A delivery robot's food bag, 440 x 400 mm and 12.7 kg full, is slid by hand over the front edge onto this floor. It lies on a frame of 20 mm slotted rails, 600 x 500 mm outside. From its middle, x toward the rear, side rails run at y ±240 and cross rails at x -132, 80 and 270; their slots take M5 nuts. Socket screws at y ±179 on each cross rail must be reached with a key from above. Brackets above are screwed through to the side rails at x -47, 67, 214 and 290, and a pole at x -96, y -240. Leads pass at x 224, y ±150. It is used in rain; ten a year.

The rails do the carrying, so a flat 2 mm sheet of 5052 is enough everywhere but at the front edge, at 1.6 kg; 3 mm would add 0.8. It is 600 x 500 mm, flush with the frame.

The weak place is the front, where 158 mm overhangs the first cross rail and hangs between the side rails alone. Taken as a flat, free strip 460 mm long under an evenly filled bag, it sees 28 MPa and sags 9 mm. That is with the bag in place. While it is slid in, its whole 125 N can rest on this strip: 125 x (460/4 - 400/8) = 8100 N mm on a section modulus of 105 mm³ gives 77 MPa, far below the 193 MPa at which 5052-H32 yields, but a sag of 24 mm. The rail behind it reduces that, but a flat edge still dips and the bag has to climb over the rail, which I don't accept. So the edge has a lip, folded 20 mm down to an inside radius of 2 mm, and 456 mm long so that it fits between the side rails with 2 mm to spare at each end. It raises the strip's second moment of area from 105 to about 4300 mm⁴, which brings the sag to 24 x 105/4300 = 0.6 mm, and the stress to 34 MPa at the lip's lower edge. A notch at each end, 2 mm wide and 5 mm deep, frees the bend from the flat corners that lie on the side rails.

Six 10 mm holes let a key through to the frame's screws, so the deck can stay on when the body is taken off. Nine 5.5 mm holes serve brackets and pole, and six more hold the sheet itself, set outside the bag. Two 20 mm holes take grommets. The sheet is too long to tumble, so its laser-cut edges are chamfered 0.3 mm from both sides to spare hands and cloth; then the lip is folded and the whole powder coated.

The model, in CadQuery:

```python
"""Deck."""

import cadquery as cq

CLEAR = {3: 3.4, 4: 4.5, 5: 5.5, 6: 6.6}
SHEET = 2
GROMMET_HOLE = 20
PROFILE = 20
PROFILE_R = 1.5
BRACKET_HOLE = 18
KEY_HOLE = 10  # in the deck, over each post's screw
DECK_L = 600
DECK_W = 500
LIP_L, LIP_H = 456, 20  # folded down at the front, between the side rails; its height includes the sheet
LIP_NOTCH = 5  # depth of the notches that free the ends of its bend
SHELF_X = 10
SHELF_L = 190
REAR_X = 252
POST_XS, POST_Y = (-132, 80, 270), 179
RAIL_Y = (DECK_W - PROFILE) / 2
UPRIGHT_DX = (SHELF_L - PROFILE) / 2
FOOT_HOLE = PROFILE / 2 + BRACKET_HOLE  # from an upright's middle to the screw in its bracket's foot
DECK_SCREWS = [(x, side * y) for x, y in ((-200, RAIL_Y), (POST_XS[1], 217), (POST_XS[2], 200)) for side in (-1, 1)]
DECK_GROMMETS = [(224, -150), (224, 150)]
POLE_OFFSET = 11
POLE_AT = (SHELF_X - SHELF_L / 2 - POLE_OFFSET, -RAIL_Y)

POSTS = [(x, y) for x in POST_XS for y in (-POST_Y, POST_Y)]
DECK_FEET = [(x, y) for y in (-RAIL_Y, RAIL_Y) for way in (-1, 1) for x in (SHELF_X + way * (UPRIGHT_DX - FOOT_HOLE), REAR_X + way * (PROFILE + BRACKET_HOLE))]

# The lip stiffens the edge that the bag is slid over
front, root = -DECK_L / 2, LIP_NOTCH - DECK_L / 2
notch = cq.Workplane("XY").box(LIP_NOTCH, DECK_W - 2 * PROFILE, SHEET).translate(((front + root) / 2, 0, SHEET / 2))
lip = (
    cq.Workplane("XZ")
    .moveTo(root, 0)
    .lineTo(root, SHEET)
    .lineTo(front + 2 * SHEET, SHEET)
    .tangentArcPoint((front, -SHEET), relative=False)
    .lineTo(front, SHEET - LIP_H)
    .lineTo(front + SHEET, SHEET - LIP_H)
    .lineTo(front + SHEET, -SHEET)
    .tangentArcPoint((front + 2 * SHEET, 0), relative=False)
    .close()
    .extrude(LIP_L / 2, both=True)
)

deck = (
    cq.Workplane("XY")
    .rect(DECK_L, DECK_W)
    .extrude(SHEET)
    .edges("|Z")
    .fillet(PROFILE_R)
    .cut(notch)
    .union(lip)
    .faces(">Z")
    .workplane(origin=(0, 0, 0))
    .pushPoints(DECK_SCREWS + DECK_FEET + [POLE_AT])
    .hole(CLEAR[5], SHEET)
    .pushPoints(POSTS)
    .hole(KEY_HOLE, SHEET)
    .pushPoints(DECK_GROMMETS)
    .hole(GROMMET_HOLE, SHEET)
)

result = deck
```
